- Forearm half of a hand-set prosthetic wrist, 50 mm across; 150 a year.
- Datum: the hand plate's face, x = 0, with x toward the elbow.
- Friction washers of 28 mm diameter squeeze the ring with 860 N, at x = 1 and x = 5. Between them it holds an acetal bush, 19.55 mm outside and 3.9 mm long.
- A 4 mm pin on the hand, at 17 mm radius, reaches x = 3. With the hand unturned it stands at 90 degrees, straight up. It must stop the wrist at 90 degrees each way.
- A nut 21 mm across its corners and a 25 mm disc spring turn inside, behind the second washer.
- The nylon forearm shell has a 45.2 mm bore from x = 3 on. Three M3 x 8 countersunk screws enter radially at x = 9 (90, 210 and 330 degrees), their heads at 25.4 mm radius.
- An electronics tray bears on the rear face, with M2.5 screws 20 mm either side of the axis that reach in 5.5 mm.

The ring carries friction faces, a bush seat and threads, so it is turned from 6061-T6. The slot and cross holes are milled and the whole is anodised.

A 4 mm web from x = 1 to 5 lies between the washers. Its 19.5 mm bore grips the bush by 0.05 mm, and the bush, a little shorter than the web, takes none of the clamping.

The stop is a curved slot in the front face, 4.4 mm wide and 2.5 mm deep. Its end centres lie 89.3 degrees from the middle, so the 4 mm pin touches at 90. It starts at 14.8 mm radius, outside the washer, and leaves 1.5 mm of web under it.

Behind the web a 35 mm recess clears spring and nut. The 45 mm body slides into the shell, and a 50 mm flange, 2 mm thick, covers the shell's end. The wall between is 5 mm. It takes the three radial M3 threads, and two M2.5 threads 6.3 mm deep in its rear face, 30 degrees away from the nearest of them.

CAD program (build123d, mm):

```python
"""Wrist ring."""

import math
from build123d import *

WRIST_D = 50
RING_X, RING_FLANGE, RING_WEB, RING_D, RING_BORE, RING_RECESS = (1, 13), 2, 4, 45, 19.5, 35
RING_SCREW_X, RING_SCREW_R, RING_ANGLES, RING_TAP = 9, 25.4, (90, 210, 330), (6.3, 7.3)
STOP_R = 17
STOP_PIN = (4, 8)
STOP_SLOT = (4.4, 2.5)
WRIST_TURN = 90
TRAY_SCREWS = 20
DOWN = (Align.CENTER, Align.CENTER, Align.MAX)
AXIAL = Rot(0, 90, 0)  # lays a turned piece's Z along X


def turned(profile):
    """A solid of revolution about Z from its half section (radius, z)."""
    with BuildPart() as part:
        with BuildSketch(Plane.XZ):
            Polygon(*profile, align=None)
        revolve(axis=Axis.Z)
    return part.part


def drilled(diameter, depth, point=118):
    """The room of a drilled hole that runs down from z = 0."""
    return turned([(0, 0), (diameter / 2, 0), (diameter / 2, -depth), (0, -depth - diameter / 2 / math.tan(math.radians(point / 2)))])


def round_arm(angle, x, radius):
    """A place round the wrist's axis, with Z outward; 0 degrees is +y and 90 is up."""
    return Rot(angle - 90, 0, 0) * Pos(x, 0, radius)


def ring_profile():
    (front, rear), bore, rim, body, recess = RING_X, RING_BORE / 2, WRIST_D / 2, RING_D / 2, RING_RECESS / 2
    return [(bore + 0.4, front), (rim - 0.4, front), (rim, front + 0.4), (rim, front + RING_FLANGE), (body, front + RING_FLANGE), (body, rear - 0.5), (body - 0.5, rear),
            (recess, rear), (recess, front + RING_WEB), (bore, front + RING_WEB), (bore, front + 0.4)]


def stop_arc():
    """The angles of the slot's two end centres: the pin meets the ends at a quarter turn each way."""
    half = WRIST_TURN - math.degrees((STOP_SLOT[0] - STOP_PIN[0]) / 2 / STOP_R)
    return 90 - half, 90 + half


def ring_screws():
    return [round_arm(angle, RING_SCREW_X, RING_SCREW_R) for angle in RING_ANGLES]


def tray_screws():
    return [Pos(RING_X[1], s * TRAY_SCREWS, 0) * AXIAL for s in (-1, 1)]


with BuildPart() as ring:
    with Locations(AXIAL):
        add(turned(ring_profile()))
    with BuildSketch(Plane.YZ.offset(RING_X[0])):
        SlotArc(Edge.make_circle(STOP_R, start_angle=stop_arc()[0], end_angle=stop_arc()[1]), STOP_SLOT[0])
    extrude(amount=STOP_SLOT[1], mode=Mode.SUBTRACT)
    with Locations(*ring_screws()):  # M3
        Cylinder(1.5, 10, align=DOWN, mode=Mode.SUBTRACT)
    with Locations(*tray_screws()):  # M2.5
        add(drilled(2.05, RING_TAP[1]), mode=Mode.SUBTRACT)
        Cylinder(1.25, RING_TAP[0], align=DOWN, mode=Mode.SUBTRACT)

result = ring.part
```
